The surgeon's desk has a plastic skin, too soft to hold two precise hand controls. Put a support directly under it, to which they are screwed through the skin.

Take x from the desk's centreline and y back from the front row of screws. Each control stands on three M5 screws: at x = ±107 and ±243 in the front row, and at x = ±175, y = 180. The screws reach 5 mm below the skin. Underneath, two upright steel bars, 15 mm wide, run front to back at x = ±130, from y = −15 to 495; the support is welded to them.

Each control weighs 3 kg, and a leaning surgeon adds up to 170 N. The desk must not visibly give. We make 40 consoles a year.

The screws end 5 mm under the skin, so that is the useful thickness, and M5 gets six turns of thread in it. A single S235 plate, 520 × 210 × 5 mm, spans both controls. It keeps them in line with each other and welds straight to the bars.

The controls' centres lie 37.5 mm outside the bars' edges. 200 N there bends the plate with 7,500 N mm, and its section modulus is 210 × 5²/6 = 875 mm³, so the stress is 9 MPa. With both controls loaded, the plate slopes at the bars by 7,500 × 275 / (2 × 210,000 × 2,188) = 0.0022, where 2,188 mm⁴ is 210 × 5³/12. The controls then sink by about 0.1 mm, which nobody sees. No ribs are needed.

It is laser-cut, and the six holes are drilled and tapped in a jig, so no loose nuts have to be held under the desk. The edges lie 15 mm beyond the rows of screws and 17 mm beyond the outermost ones. Corners have a 10 mm radius.

The model, in build123d:

```python
"""Desk plate. Carries both masters (the hand controls), through the desk's skin.
The front row of screws lies at y = -260 here, and z is the height above the floor."""

from build123d import *

SHELL_WALL = 5
UP = (Align.CENTER, Align.CENTER, Align.MIN)
CUT = Mode.SUBTRACT
X, Y, Z = Vector(1, 0, 0), Vector(0, 1, 0), Vector(0, 0, 1)


def facing(point, way, across=None):
    """A place whose z points that way."""
    return Plane(Vector(point), x_dir=across, z_dir=way).location


def spots(points, way=Z):
    return [facing(p, way) for p in points]


def grid(xs, ys, z, way=Z):
    return spots([(x, y, z) for x in xs for y in ys], way)


def moved(places, by=0, to=Location()):
    """The places shifted along their own z, and taken to another frame."""
    return [to * p * Pos(0, 0, by) for p in places]


def outline(plane, points):
    """A sketch of corners (u, v) or (u, v, radius)."""
    with BuildSketch(plane) as sketch:
        corners = [p[:2] for p in points]
        Polygon(*(corners if sum(a[0] * b[1] - a[1] * b[0] for a, b in zip(corners, corners[1:] + corners[:1])) > 0 else corners[::-1]), align=None)
        for u, v, *r in points:
            if r and r[0] > 0:
                fillet(sketch.vertices().sort_by_distance((u, v, 0))[0], r[0])
    return sketch.sketch


def prism(axis, low, high, points, mode=Mode.ADD):
    """Extrudes a profile along "x" (y, z), "y" (x, z) or "z" (x, y)."""
    plane, way = {"x": (Plane.YZ.offset(low), X), "y": (Plane.XZ.offset(-low), Y), "z": (Plane.XY.offset(low), Z)}[axis]
    extrude(outline(plane, points), high - low, dir=way, mode=mode)


def oblong(u0, u1, v0, v1, r=0):
    return [(u0, v0, r), (u1, v0, r), (u1, v1, r), (u0, v1, r)]


def block(x0, x1, y0, y1, z0, z1, r=0, mode=Mode.ADD):
    prism("z", z0, z1, oblong(x0, x1, y0, y1, r), mode)


def rod(d, z0, z1, places=(Location(),), mode=Mode.ADD):
    with Locations(*moved(places, z0)):
        Cylinder(d / 2, z1 - z0, align=UP, mode=mode)


def holes(d, depth, places):
    rod(d, -depth, 0, places, CUT)


DESK_Z = 765
DESK_PLATE_T = 5
DESK_PLATE_Y = (-275, -65)
DESK_PLATE_Z = DESK_Z - SHELL_WALL - DESK_PLATE_T
MASTERS = [Pos(x, -150, DESK_Z) for x in (-175, 175)]
MASTER_BOLTS = grid((-68, 68), (-110,), 10) + grid((0,), (70,), 10)

with BuildPart() as plate:
    block(-260, 260, *DESK_PLATE_Y, DESK_PLATE_Z, DESK_PLATE_Z + DESK_PLATE_T, 10)
    holes(5, DESK_PLATE_T, [p for master in MASTERS for p in moved(MASTER_BOLTS, -10 - SHELL_WALL, master)])

result = plate.part
```
